Design the floor of a small indoor robot; one a year. Datum: ground under mid-axle, x forward, y left, z up, mm.

Two motors, 28 diameter and 19 long, lie across at x 0, z 27. Their ears bear at y ±50, with fixing holes at x ±17.5 for 3 x 12 wood screws. A tail socket, 30 across with a 35 x 2 collar topping out at z 30, stands at (−118, 0). Its cover has M3 holes at x −140 and −104, y ±16.

Other fixing points: head (23, ±19.4), M3; deck (−63.5 and −51.5, 36), 2.9 screws; power seat (−95.25, −12 and 5), 2.2 screws from below; rear strip, 19 long (−157.5, ±17), 2.2 screws; switch board (−134 and −74, 37.5), 2.2 screws. That board hangs underneath, and its parts rise through x −125 to −82, y 31 to 45. Solder joints under the strip need x −161 to −156, y −41 to −25.

Wheels run outside y ±53. The robot weighs 5.4 N with the 1.5 N load that this floor carries.

So many fixings on one piece call for a material that takes a screw anywhere, its edges included: 6 mm plywood, routed. At z 24 to 30 its mid-plane meets the motors' centres. The 2.2 mm edge pilots, 12 deep, keep 1.9 mm of wood above and below.

The motor notches are 28.6 wide, which leaves 0.3 a side, and 20 deep. The 60 mm between them is ample: 5.4 N over the 118 mm from axle to tail gives at most 159 N·mm / 360 mm³ = 0.4 MPa.

A 30.4 hole with a 35.4 recess, 2 deep, sinks the socket's collar flush. The window over the switch board is 46 x 17 and the slot for the solder joints 6 x 17. Both have the router's 2 mm corners. The window leaves a strip of wood only 4 mm wide at the left edge, the place to protect from knocks. The plate is 220 x 100 and reaches x −167, level with the strip's rear edge.

CAD program (build123d, mm):

```python
"""Base plate; z = 0 is its underside, 24 above the ground."""

from build123d import *

LOW = (Align.CENTER, Align.CENTER, Align.MIN)
SIDES = (-1, 1)  # right, left
EAR_PITCH = 35
SHAFT_OFFSET = 8
TYRE_D = 38
PLY = 6
BASE_L, BASE_W, NOSE = 220, 100, 53
NOTCH_W, NOTCH_DEPTH = 28.6, 20
ROUTER_R = 2  # in the corners of the notches, the window and the slot
DECK_L, DECK_W, DECK_X = 45, 90, -50
RAIL_L = 30
RAIL_W = 18
RAIL_SCREW_PITCH = 12
WELL_L, WELL_W, WELL_X, WELL_Y = 46, 17, -104, 37.5  # window over the switch board
AXLE_Z = TYRE_D / 2
MOTOR_Z = AXLE_Z + SHAFT_OFFSET
BASE_Z = MOTOR_Z - PLY / 2
BASE_TOP = BASE_Z + PLY
RAIL_X, RAIL_Y = DECK_X - (DECK_L - RAIL_L) / 2, (DECK_W - RAIL_W) / 2
DECK_SCREWS = [(RAIL_X + side * RAIL_SCREW_PITCH / 2, RAIL_Y) for side in SIDES]
SCREW_HOLE, PILOT, EAR_PILOT_DEPTH = 3.4, 2.2, 12
SMALL_HOLE = 2.4
SMALL_PILOT = 1.5
TAIL_X = -118  # on the centre line
SOCKET_D = 30
COLLAR_D = 35
COLLAR_T = 2
SOCKET_PLAY = 0.4
TAIL_SCREWS = [(x, side * 16) for x in (-140, -104) for side in SIDES]
SERVO_W = 11.8
BRACKET_HOLE_AT = 13.5
BRACKET_X = 23
BRACKET_SCREWS = [(BRACKET_X, side * (SERVO_W / 2 + BRACKET_HOLE_AT)) for side in SIDES]
PITCH = 2.54
BOARD_T = 1.6
SEAT_T = 5
USB_LEG_Y = 10.3
USB_TAG_Y = 13
OUTLET_Y, OUTLET_OUT = -33, 3
OUTLET_SLOT_L, OUTLET_SLOT_W = 6, 17  # in the plate, under the supply strip: room for the outlet's solder joints
MODULE_W = 17.5
MODULE_SEAT = (-89, -16, 40)
MODULE_SEAT_SCREWS_Y = (4, 21)
STRIP_L = 19
STRIP_SCREWS = [(0, side * 17) for side in SIDES]
SWITCH_BOARD_SCREWS = [(side * 30, 0) for side in SIDES]


def row(count, pitch=PITCH):
    """Evenly spaced places about 0."""
    return [(k - (count - 1) / 2) * pitch for k in range(count)]


WELL_SCREWS = [(WELL_X + x, WELL_Y + y) for x, y in SWITCH_BOARD_SCREWS]
MODULE_STAND = Pos(MODULE_SEAT[0] - MODULE_W / 2, MODULE_SEAT[1], BASE_TOP)
MODULE_SEAT_SCREWS = [tuple((MODULE_STAND * Pos(SEAT_T / 2, y)).position)[:2] for y in MODULE_SEAT_SCREWS_Y]
STRIP_X = NOSE - BASE_L + STRIP_L / 2
STRIP = Pos(STRIP_X, 0, BASE_TOP)
OUTLET_ON_STRIP = Pos(-STRIP_L / 2 - OUTLET_OUT, OUTLET_Y, BOARD_T) * Rot(0, 0, -90)
OUTLET_SLOT = tuple((STRIP * OUTLET_ON_STRIP * Pos(0, (USB_LEG_Y + USB_TAG_Y) / 2)).position)[:2]
TAIL_END_SCREWS = [(STRIP_X + x, y) for x, y in STRIP_SCREWS]

with BuildPart() as plate:
    with BuildSketch():
        with Locations((NOSE - BASE_L / 2, 0)):
            Rectangle(BASE_L, BASE_W)
        with Locations(*[(0, side * BASE_W / 2) for side in SIDES]):
            RectangleRounded(NOTCH_W, 2 * NOTCH_DEPTH, ROUTER_R, mode=Mode.SUBTRACT)  # for the steppers' cans
        with Locations((WELL_X, WELL_Y)):
            RectangleRounded(WELL_L, WELL_W, ROUTER_R, mode=Mode.SUBTRACT)
        with Locations(OUTLET_SLOT):
            RectangleRounded(OUTLET_SLOT_L, OUTLET_SLOT_W, ROUTER_R, mode=Mode.SUBTRACT)
    extrude(amount=PLY)
    with Locations((TAIL_X, 0, PLY)):
        CounterBoreHole((SOCKET_D + SOCKET_PLAY) / 2, (COLLAR_D + SOCKET_PLAY) / 2, COLLAR_T)  # seat of the ball socket
    with Locations(*BRACKET_SCREWS, *TAIL_SCREWS):
        Hole(SCREW_HOLE / 2)
    with Locations(*DECK_SCREWS):
        Hole(PILOT / 2)
    with Locations(*WELL_SCREWS, *TAIL_END_SCREWS):
        Hole(SMALL_PILOT / 2)
    with Locations(*MODULE_SEAT_SCREWS):
        Hole(SMALL_HOLE / 2)
    for side in SIDES:
        with Locations(*[Plane((x, side * BASE_W / 2, PLY / 2), z_dir=(0, -side, 0)) for x in row(2, EAR_PITCH)]):
            Cylinder(PILOT / 2, EAR_PILOT_DEPTH, align=LOW, mode=Mode.SUBTRACT)

result = plate.part
```
